Body of a robot joint that passes 150 N m. Datum: joint axis; z from the output face.

- Output bearing 105 mm outside, z 1–16; eight M4 on 94.
- Gear ring 85 mm outside, z 36–46, screwed up against a wall with twelve M4 on 75.
- Rotor bearing 37 × 7 mm, z 52–59.
- Stator 76 mm outside from z 63, windings 72 mm from z 60.
- End shield on a face at z 85, centred in the stator's bore; three M3 on 88.
- Next link: spigot 100 mm, 12 long, square to the axis at z 62, its face 76 mm out. Eight radial M4 countersunk screws, 5.5 mm from the face, under a rubber band 11 wide.
- Cap: 116 mm outside, on a foam gasket pressed to 1.35 mm. The housing's rim under it slants from z 123 over the link to z 91 opposite. The circuit board is at z 105.5; four wires reach it through the neck.

Rotor bearing and shield seats: within 0.02 mm of the gear ring's. IP54. 75 a year.

A barrel with a large side neck and a cross wall inside is a casting's shape. At 75 a year a die would never be used enough, so it is sand-cast in A356, then bored and painted. From solid, most of the block would become chips.

The barrel is 116 mm outside, like the cap. Its wall is 5.5 mm round the output bearing and 3.5 mm round the electronics. Round the stator it stays about 20 mm thick away from the neck, which draws heat out of the motor. A chill lies under the heavy place where neck and barrel meet, so it freezes soundly.

The wall from z 46 to 59 carries gear ring on one side and rotor bearing on the other. The bores open from both ends, so the second set-up is aligned on a bore of the first to hold 0.02 mm.

The neck is 112 mm outside with a 100 mm seat. A 1 mm rebate sinks the band over the screw heads. The low side of the rim leaves the board open to a hand.

The part in build123d (millimetres):

```python
"""Large housing."""

from dataclasses import dataclass
from functools import cache
from math import atan2, cos, degrees, radians, sin
from build123d import *

LEAD_IN = 0.5
PILOT = 0.005  # on the radius of a pilot that centres a gear or the tool (H6/g5)
BOND = 0.04  # adhesive gap on the radius
BEARING_FIT = 0.005  # on the radius of a ball bearing's seats (k5, M6)
PITCH = {3: 0.5, 4: 0.7, 5: 0.8, 6: 1, 8: 1.25, 10: 1.5, 12: 1.75, 16: 2}
CLEARANCE = {3: 3.4, 4: 4.5, 5: 5.5, 6: 6.6, 8: 9, 10: 11, 12: 13.5}
SUNK_HEAD = 2.24  # ISO 10642, times the thread
BEARINGS = {"6802": (15, 24, 5), "6805": (25, 37, 7), "6901": (12, 24, 6), "30/8": (8, 22, 11), "32307B": (35, 80, 32.75), "33205": (25, 52, 22)}
UP = (0, 0, 1)
DOWN = (0, 0, -1)
RIGHT = (1, 0, 0)
ON = (Align.CENTER, Align.CENTER, Align.MIN)
UNDER = (Align.CENTER, Align.CENTER, Align.MAX)
NECK_SCREWS = 8
NECK_SINK = 0.3
STANDOFF = 13
BOARD_T = 1.6
STANDOFF_ANGLES = (60, 180, 300)
END_TURNS = 3
WINDING_GAP = 1
TUBE_GRIND = 0.1  # off the radius of the stock tube, so that it runs clear in its bush
DIAPHRAGM_T = 0.5
DIAPHRAGM_ROOM = 1
SHIELD_PILOT_L = 2
SOLENOID_R = 5.5


@dataclass(frozen=True)
class Neck:
    """A socket that takes a spigot, with a ring of radial screws under a seal band."""
    outer: float
    seat: float
    room: float
    depth: float
    screw: int
    screw_length: int
    rebate = property(lambda n: n.outer - 1)
    band = property(lambda n: n.depth - 1)
    hole = property(lambda n: n.seat - n.screw_length - 2)


LARGE_NECK = Neck(56, 50, 44, 12, 4, 12)


@dataclass(frozen=True)
class Module:
    """A joint. Z runs along its axis from the output face to the cap, and the neck points along X."""
    name: str
    radius: float
    neck: Neck
    neck_z: float
    neck_x: float
    neck_floor: float
    rim_low: float
    top: float
    wall: float
    screw: int
    screws: tuple  # how many hold flange, output bearing and circular spline
    cross_bearing: tuple  # bore, roller circle, outside, width
    inner_circle: float
    outer_circle: float
    flange_web: float
    lengths: tuple  # of the same screws
    cup_r: float
    spline_r: float
    spline_circle: float
    spline_t: float
    bulkhead: tuple
    bearing: str
    stator_r: float
    rotor_r: float
    shaft_r: float
    shaft_end_r: float
    tube: tuple  # outside, wall
    shield_z: float
    post_r: float
    lead_hole: float
    rings: tuple  # outer radii of the output and the motor encoder ring
    cup_bore: float
    boss: tuple  # the flexspline's: outside, bolt circle, thickness, distance from the circular spline
    boss_screws: tuple  # count, size, length
    bush_l: float
    bundle: float  # of the bus wires, where the wire guide grips them
    rim_high = property(lambda j: j.neck_z + j.radius + 3)
    rim_slope = property(lambda j: degrees(atan2(j.rim_high - j.rim_low, 2 * j.radius)))
    hub_r = property(lambda j: j.cross_bearing[1] / 2 - 2)
    gear_z = property(lambda j: JOINT_GAP + j.cross_bearing[3])
    boss_z = property(lambda j: j.bulkhead[0] - j.spline_t - j.boss[3])
    cup_floor = property(lambda j: j.boss_z + j.boss[2])
    relief_z = property(lambda j: j.cup_floor - DIAPHRAGM_T - DIAPHRAGM_ROOM)
    tube_r = property(lambda j: j.tube[0] / 2 - TUBE_GRIND)
    pin_r = property(lambda j: j.rings[1] + 1 + SOLENOID_R)
    star_r = property(lambda j: j.pin_r + 1.5)
    rear_bearing_z = property(lambda j: j.shield_z - SHIELD_PILOT_L)
    shield_top = property(lambda j: j.shield_z + BEARINGS[j.bearing][2] + 0.5)
    shaft_top = property(lambda j: j.shield_top + 7)
    stack_z = property(lambda j: j.bulkhead[1] + WINDING_GAP + END_TURNS)
    stator_h = property(lambda j: j.shield_z - 1.5 - j.bulkhead[1])
    winding = property(lambda j: (j.rotor_r + 1.5, j.stator_r - 2))
    winding_room = property(lambda j: (j.winding[0] - WINDING_GAP, j.winding[1] + WINDING_GAP, j.bulkhead[1], j.bulkhead[1] + j.stator_h + 2 * WINDING_GAP))
    board_z = property(lambda j: j.shield_top + STANDOFF)
    board_r = property(lambda j: j.post_r + 4)
    ring_z = property(lambda j: j.board_z - 2.2)
    post_top = property(lambda j: j.board_z + BOARD_T + STANDOFF)


JOINT_GAP = 1
LARGE = Module("Large", radius=58, neck=LARGE_NECK, neck_z=62, neck_x=76, neck_floor=48, rim_low=91, top=131, wall=3.5,
               screw=4, screws=(16, 8, 12), cross_bearing=(45, 70, 105, 15), inner_circle=55, outer_circle=94, flange_web=8, lengths=(20, 20, 16),
               cup_r=31.5, spline_r=42.5, spline_circle=75, spline_t=10, bulkhead=(46, 59), bearing="6805",
               stator_r=38, rotor_r=21.5, shaft_r=14, shaft_end_r=11, tube=(16, 1), shield_z=85, post_r=44, lead_hole=14, rings=(14, 23),
               cup_bore=20, boss=(40, 30, 3, 24), boss_screws=(8, 6, 25), bush_l=10, bundle=3.2)  # cup-type strain wave set, size 25


def facing(origin, way, x_dir=None):
    """A place at origin whose Z points along way."""
    return Plane(origin, x_dir=x_dir, z_dir=way).location


def polar(radius, angle):
    return radius * cos(radians(angle)), radius * sin(radians(angle))


def bolt_circle(diameter, count, z, way=UP, start=None):
    """Places on a circle; the first lies half a step from X unless start is given."""
    first = 180 / count if start is None else start
    return [facing((*polar(diameter / 2, first + k * 360 / count), z), way) for k in range(count)]


def radial(radius, z, count=NECK_SCREWS):
    """Places round a barrel, each facing outward."""
    return [Rot(0, 0, (k + 0.5) * 360 / count) * facing((radius, 0, z), RIGHT) for k in range(count)]


def outline(points):
    """A face on XY through points; a third number breaks that corner with a chamfer."""
    path = []
    for before, here, after in zip([points[-1], *points], points, [*points[1:], points[0]]):
        corner = Vector(here[:2])
        path += [corner + (Vector(p[:2]) - corner).normalized() * here[2] for p in (before, after)] if len(here) > 2 else [corner]
    area = sum(a.cross(b).Z for a, b in zip(path, [*path[1:], path[0]]))
    return Face(Wire.make_polygon(path if area > 0 else path[::-1]))


def half_section(points):
    """The section of a round piece about Z, from (radius, z) points."""
    return Plane.XZ * outline(points)


def ring_section(inner, outer, low, high):
    return half_section([(inner, low), (outer, low), (outer, high), (inner, high)])


def bore(points):
    """Cuts a round hollow at the current places."""
    add(Solid.revolve(half_section([(0, points[0][1]), *points, (0, points[-1][1])]), 360, Axis.Z), mode=Mode.SUBTRACT)


def tap(size, depth):
    """A blind thread, with its tap drill three pitches deeper."""
    core = (size - PITCH[size]) / 2
    bore([(size / 2, 0), (size / 2, -depth), (core, -depth), (core, -depth - 3 * PITCH[size])])


def countersink(size, depth, sunk=0):
    head, shank = SUNK_HEAD * size / 2 + sunk, CLEARANCE[size] / 2
    bore([(head, 0), (shank, shank - head), (shank, -depth)])


def cut_socket(neck, place, floor):
    """Machines a neck whose face lies at place: seat, room down to floor, rebate for the band, and screw holes."""
    with Locations(place):
        bore([(neck.seat + LEAD_IN, 0), (neck.seat, -LEAD_IN), (neck.seat, -neck.depth), (neck.room, -neck.depth), (neck.room, -floor)])
        add(Solid.revolve(ring_section(neck.rebate, neck.outer + 1, -neck.band, 0), 360, Axis.Z), mode=Mode.SUBTRACT)
        with Locations(radial(neck.outer, -neck.band / 2)):
            countersink(neck.screw, neck.outer - neck.seat + 0.5, neck.outer - neck.rebate + NECK_SINK)


def blend_neck(body, before, radius):
    """Rounds the seam that a neck along X has just made with the barrel."""
    seam = [e for e in body.edges() if e.geom_type == GeomType.BSPLINE and before.distance_to(e @ 0.5) < 0.01]
    fillet(seam, radius)


def neck_face(j):
    return facing((j.neck_x, 0, j.neck_z), RIGHT, UP)


def rim_plane(j):
    """The slanted face between housing and cap."""
    return Plane(Pos(0, 0, (j.rim_low + j.rim_high) / 2) * Rot(0, -j.rim_slope, 0))


def post_places(j, z):
    return [Pos(*polar(j.post_r, angle), z) for angle in STANDOFF_ANGLES]


@cache
def housing_skin(j, extra=0):
    """Barrel and neck, blended; extra lengthens the output end and the neck."""
    with BuildPart() as skin:
        with Locations((0, 0, -20)):
            Cylinder(j.radius, j.top + 40, align=ON, rotation=(0, 0, 180))
        barrel = skin.part.shell()
        with Locations(neck_face(j) * Pos(0, 0, extra)):
            Cylinder(j.neck.outer, j.neck_x + extra, align=UNDER)
        blend_neck(skin, barrel, j.neck_z - j.neck.outer - JOINT_GAP - 0.5)
        split(bisect_by=Plane.XY.offset(JOINT_GAP - extra), keep=Keep.TOP)
    return skin.part


j = LARGE

seat, ball_seat, ball_width = j.cross_bearing[2] / 2, BEARINGS[j.bearing][1] / 2 - BEARING_FIT, BEARINGS[j.bearing][2]
front, rear = j.bulkhead
stator, ledge, chamber = j.stator_r + BOND, j.winding_room[1], j.radius - j.wall
with BuildPart() as body:
    add(housing_skin(j))
    split(bisect_by=rim_plane(j), keep=Keep.BOTTOM)
    bore([(seat + LEAD_IN, JOINT_GAP), (seat, JOINT_GAP + LEAD_IN), (seat, j.gear_z), (j.spline_r + PILOT, j.gear_z, LEAD_IN), (j.spline_r + PILOT, front),
          (ball_seat - 1.5, front), (ball_seat - 1.5, rear - ball_width), (ball_seat, rear - ball_width), (ball_seat, rear, LEAD_IN),
          (ledge, rear), (ledge, j.stack_z), (stator, j.stack_z), (stator, j.shield_z, LEAD_IN), (chamber, j.shield_z), (chamber, j.top)])
    cut_socket(j.neck, neck_face(j), j.neck_x - j.neck_floor)
    with Locations(bolt_circle(j.outer_circle, j.screws[1], j.gear_z, DOWN)):
        tap(j.screw, 2 * j.screw + 3)
    with Locations(bolt_circle(j.spline_circle, j.screws[2], front, DOWN)):
        tap(j.screw, j.lengths[2] - j.spline_t + 1.5)
    with Locations(post_places(j, j.shield_z)):
        tap(3, 8)

result = body.part
```
